The back gauge of a sheet shear slides on two round racks of 30 mm diameter, each in a housing of this kind; 400 are needed a year. From the pinion shaft's axis, the rack's axis is 36 mm above and the mounting face 71 mm above, with four M8 threads at ±53 mm along the rack and ±41 mm across. The pinion is 52 mm across and 20 mm wide, with a 34 mm hub on one side, and is put in from below. On the other side the shaft runs in a bush of 26 mm outside and 20 mm length. In one of the two, an M12 clamp screw presses the rack from the side with 1.9 kN, 42 mm along from the shaft. With the gauge right out, about 100 N hangs on the rack 765 mm from the shaft. The place is dusty, and grease is given weekly.

The rack sticks out far, so the bore must be long: over 180 mm, 0.04 mm of play lets the fence droop by only about 0.17 mm.

Bore, flange, pinion room and bush seat in one piece suit grey iron, which also runs well against a greased steel rack. At 400 a year a small sand-casting pattern pays. The shape has 1.5° draft and 3 mm radii, with 3 mm of stock on the flange, both ends and the inner face of the cheek.

The flange is milled and the rack bore finished to 30 mm. The pinion room is 56 mm across and open below; an arch beside it clears the hub. The cheek is about 20 mm thick and holds the whole bush. The side wall gives the M12 clamp screw 16 mm of thread, and an M6 hole on the same side takes a grease nipple.

CAD program (FreeCAD, mm):

```python
"""Rack housing. Origin: the gauge shaft's axis under the rack. The cheek with the bush lies toward -y."""

import math
import FreeCAD as App
import Part
from FreeCAD import Vector

CLEARANCE = {6: 6.6, 8: 9, 10: 11, 12: 13.5, 16: 17.5}  # ISO 273 medium
COUNTERBORE = {8: 15, 12: 20}  # DIN 974
LEAD_IN = 0.5
TABLE_H = 760
TOP_T = 6  # the table top's thickness
UNDER_TOP = TABLE_H - TOP_T
BED_H = 80
BED_Z = UNDER_TOP - BED_H
WHEEL_X = 700
WHEEL_Z = 588
MODULE = 2
TEETH = 24
PITCH_R = MODULE * TEETH / 2
PINION_W = 20
PINION_HUB_L = 16
PIN_AT = (PINION_W + PINION_HUB_L) / 2
RACK_D = 30
RACK_PITCH_LINE = 12
RACK_RISE = PITCH_R + RACK_PITCH_LINE
HOUSING_L = 180
HOUSING_W = 62
FLANGE_W = 104
FLANGE_T = 12
PAD_T = 15
HOUSING_TOP = BED_Z - PAD_T
FLANGE_Z, BELLY_Z, LOBE_R, LOBE_W, CHEEK = HOUSING_TOP - WHEEL_Z, 13, 23, 52, -PINION_W / 2 - 0.3  # from the pinion's middle
PINION_ROOM_D = 56
PINION_ROOM_W = 22
HUB_ROOM_D = 42
OILER_X = -37
DRAFT, CAST_R, CAST_STOCK, SPOT_FACE = 1.5, 3, 3, 1.5
HOUSING_BOLTS = [(x, y) for x in (-53, 53) for y in (-41, 41)]
BUSH_D = 26
LOCK_X = 742
X, Y, Z = Vector(1, 0, 0), Vector(0, 1, 0), Vector(0, 0, 1)


def hole(at, along, d, depth):
    return Part.makeCylinder(d / 2, depth, at, along)


def mouth(at, along, d, width=LEAD_IN):
    """The lead-in of a hole."""
    return Part.makeCone(d / 2 + width, d / 2 - width, 2 * width, at, along)


def bore(at, along, d, length):
    """A seat right through, with a lead-in at each end."""
    return [hole(at, along, d, length), mouth(at, along, d), mouth(at + along * length, -along, d)]


def prism(points, along):
    return Part.Face(Part.makePolygon(points + points[:1])).extrude(along)


def housing_casting():
    """The rack housing as cast: drafted from its flange, with stock on the flange, both ends and the cheek."""
    lean, inner = math.tan(math.radians(DRAFT)), CHEEK + CAST_STOCK
    top, under, end = FLANGE_Z + CAST_STOCK, FLANGE_Z - FLANGE_T - SPOT_FACE, HOUSING_L / 2 + CAST_STOCK
    flank = [(FLANGE_W / 2, top), (FLANGE_W / 2 - (top - under) * lean, under)]
    flank += [(HOUSING_W / 2 + z * lean, z) for z in (under, BELLY_Z, -LOBE_R - 1)]
    half = [(end + (top - BELLY_Z) * lean, top), (end, BELLY_Z), (LOBE_W / 2, BELLY_Z), (LOBE_R - 2, -LOBE_R)]

    outline = [(-y, z) for y, z in flank[:3] + flank[4:]]
    outline += [(inner, -LOBE_R - 1), (inner + (BELLY_Z + LOBE_R) * lean, BELLY_Z)] + flank[3::-1]
    section = prism([Vector(-HOUSING_L, y, z) for y, z in outline], X * (2 * HOUSING_L))
    edges = [e for e in section.Edges if e.BoundBox.XLength > HOUSING_L and e.CenterOfMass.z < top - 1]
    section = section.makeFillet(CAST_R, edges)

    outline = [(-x, z) for x, z in half] + half[::-1]
    side = prism([Vector(x, -FLANGE_W, z) for x, z in outline], Y * (2 * FLANGE_W))
    for z, r in ((BELLY_Z, 2 * CAST_R), (-LOBE_R, LOBE_R - 2)):
        edges = [e for e in side.Edges if e.BoundBox.YLength > FLANGE_W and abs(e.CenterOfMass.z - z) < 0.01]
        side = side.makeFillet(r, edges)

    casting = section.common(side)
    casting = casting.cut(hole(Y * PIN_AT, Y, HUB_ROOM_D, HOUSING_W))  # an arch over the pinion's hub
    return casting.cut(Part.makeSphere(HUB_ROOM_D / 2, Y * PIN_AT, Y, -90, 0, 360))


part = housing_casting()
part = part.common(Part.makeBox(HOUSING_L, 2 * FLANGE_W, 2 * FLANGE_Z, Vector(-HOUSING_L / 2, -FLANGE_W, -FLANGE_Z)))

tools = [hole(Vector(0, CHEEK, 0), Y, PINION_ROOM_D, PINION_ROOM_W)]
tools += bore(Vector(-HOUSING_L / 2, 0, RACK_RISE), X, RACK_D, HOUSING_L)
tools += [
    hole(Vector(0, 0, 0), -Y, BUSH_D, HOUSING_W),
    mouth(Vector(0, CHEEK, 0), -Y, BUSH_D),
    hole(Vector(LOCK_X - WHEEL_X, 0, RACK_RISE), -Y, 12, HOUSING_W),
    hole(Vector(OILER_X, 0, RACK_RISE), -Y, 6, HOUSING_W),
]
for x, y in HOUSING_BOLTS:
    tools.append(hole(Vector(x, y, FLANGE_Z), -Z, CLEARANCE[8], FLANGE_T))
    tools.append(hole(Vector(x, y, FLANGE_Z - FLANGE_T), -Z, COUNTERBORE[8], FLANGE_T))
for tool in tools:
    part = part.cut(tool)

result = part.removeSplitter()
Part.show(result)
```
